Job: hold the stern hinge plate of a split tank boat to its softwood starboard hull.

Datum is the stern end of the hull's flat inner face, x forward, y outboard, with the deck at z 130. A recess in the deck, 20 mm deep and 24 mm wide, runs from x 14 aft and then along a bevel at 30° to the transom, which crosses it from (−138.5, 80.0) to (−129.3, 102.3). The plate's underside is at z 133. Two 4 × 25 mm wood screws come down through the 5 mm plate at (−24.3, 27.9) and (−119.6, 82.9).

The other hull's hinge eye, of 11 mm radius, turns about (−3.5, −1) and must stay clear. At 60° of opening the two bevels are 5.2 mm apart; the blocks should meet just past that, with about 2 mm left at 60°.

The plate passes on up to 50 N horizontally. It can also carry 22 N of ballast, 40 mm inboard of the after screw. Fresh water and spray; two a year.

The screws need hardwood, so this is maple, routed with the grain along the bevel and glued into the recess. At 23 mm thick it fills the 20 mm recess and stands 3 mm proud, which brings it up to the plate.

Each screw reaches 20 mm into the block, in a 2.7 mm pilot hole on the middle of the 24 mm width. The ballast pries the plate over the block's inner edge. That edge is 13.5 mm from the screw, so the after screw is pulled with 22 × 27 / 13.5 = 44 N, which is modest for that depth of maple.

The inner corner is cut back flat to y 12. That is 13 mm from the pivot and leaves 2 mm round the eye. Farther aft a land stands 1.5 mm proud of the bevel. With its opposite number it leaves 2.2 mm at 60°. Past that the lands are no longer parallel: they touch first at their after ends, at about 60.8°, so they stop the hulls along an upright edge and not over their whole length.

CAD program (build123d, mm):

```python
"""Hard point, glued into the starboard hull; it stands proud to carry the hinge plate, and is cut back round the other hull's hinge eye.

Drawn upside down: z = 0 is the face under the plate, at z 133 in the hull, and z = 23 is the bottom of the recess.
It is also turned 30 degrees about the datum, so that bevel and grain run along X.
"""

import math
from build123d import *

PORT, STARBOARD = SIDES = (1, -1)
OPEN = 30  # fully open, a V of 60 degrees
BREADTH = 144
STERN = -112
TRANSOM_RAKE = 22.5
PIVOT_OFF = 1
HARD_WIDTH, HARD_NOSE, REBATE = 24, 14, {PORT: 18, STARBOARD: 20}
EYE_R = 11
LAND, LAND_START, LAND_RAMP = 1.5, 100, 10  # the blocks of the two hulls butt on these lands just past 60 degrees, with room for paint and damp
APEX_FLANGE = 3
HARD_THICK = REBATE[STARBOARD] + APEX_FLANGE
APEX_SCREWS_AT = (35, 145)
WOOD_PILOT = {3: 2, 4: 2.7}


def sin(angle):
    return math.sin(math.radians(angle))


def cos(angle):
    return math.cos(math.radians(angle))


def tan(angle):
    return math.tan(math.radians(angle))


def on_bevel(along, inset):
    return inset * sin(OPEN) - along * cos(OPEN), inset * cos(OPEN) + along * sin(OPEN)


def bevel_corner(inset):
    """Where the stern bevel, moved in by inset, meets the transom."""
    y = (inset / cos(OPEN) - (STERN - BREADTH * tan(TRANSOM_RAKE)) * tan(OPEN)) / (1 + tan(TRANSOM_RAKE) * tan(OPEN))
    return STERN - (BREADTH - y) * tan(TRANSOM_RAKE), y


HARD_OUTLINE = [(HARD_NOSE, HARD_WIDTH), (HARD_WIDTH * tan(OPEN / 2), HARD_WIDTH), bevel_corner(HARD_WIDTH), bevel_corner(0),
                on_bevel(math.hypot(*bevel_corner(0)) - LAND, -LAND), on_bevel(LAND_START, -LAND), on_bevel(LAND_START - LAND_RAMP, 0)]
HARD_SCREWS = [on_bevel(along, HARD_WIDTH / 2) for along in APEX_SCREWS_AT]
GRAIN = Plane.XY.rotated((0, 0, OPEN))  # of hinge block and hard point: along the bevel

with BuildPart() as block:
    with BuildSketch(GRAIN):
        relief = EYE_R + PIVOT_OFF
        Polygon((HARD_NOSE, relief), *HARD_OUTLINE, (-relief / tan(OPEN), relief), align=None)
        with Locations(*HARD_SCREWS):
            Circle(WOOD_PILOT[4] / 2, mode=Mode.SUBTRACT)
    extrude(amount=HARD_THICK)

result = block.part
```
